A hydraulic motor hangs in a box on the side of a log grapple, and this piece closes the box from below; 200 a year. The box's wall is a U of 4 mm steel plate, 168 mm wide and 108 deep outside with 14 mm outside corner radii, whose open side meets the flat body, and the motor ends 51 mm above the wall's lower edge. Gripped logs stop 56 mm or more below this piece's underside, so it takes only chance blows, but rain, wash water and leaked oil collect on it.

Water and oil must get out, and the joint to the wall should be easy to weld from outside. The floor is therefore 2 mm larger than the U on its three free sides, 172 × 110 mm. That makes a small ledge for a fillet weld along the whole U. Its corner radius of 16 is the wall's 14 plus the same 2, so the ledge stays even at the bends.

I use 4 mm S355, the wall's own thickness, which suits one weld setting and takes the odd blow; the 51 mm under the motor leaves room for a dent. Laser cutting makes outline and drain together.

The drain is a 12 mm hole in the middle of the box. It is large enough not to clog at once with sawdust, and small enough to keep thicker sticks out.

The part in OpenSCAD (millimetres):

```openscad
// Guard floor.

$fn = 96;

SIDE_T = 10;
SIDE_Y = 117;
GUARD_T = 4;
GUARD_W = 168;
GUARD_Y = 230;
GUARD_BEND_R = 10;
DRAIN_D = 12;  // in the guard's floor
SIDE_OUT = SIDE_Y + SIDE_T / 2;
GUARD_DEPTH = GUARD_Y - SIDE_OUT;

eps = 0.01;

// Plate from x = 0, with its two far corners rounded
module floor_outline(depth, width, r) {
    hull() {
        translate([0, -width / 2])
            square([depth - r, width]);
        for (side = [-1, 1])
            translate([depth - r, side * (width / 2 - r)])
                circle(r);
    }
}

difference() {
    linear_extrude(GUARD_T)
        floor_outline(GUARD_DEPTH + 2, GUARD_W + 4, GUARD_BEND_R + GUARD_T + 2);
    translate([GUARD_DEPTH / 2, 0, -eps])
        cylinder(d = DRAIN_D, h = GUARD_T + 2 * eps);
}
```
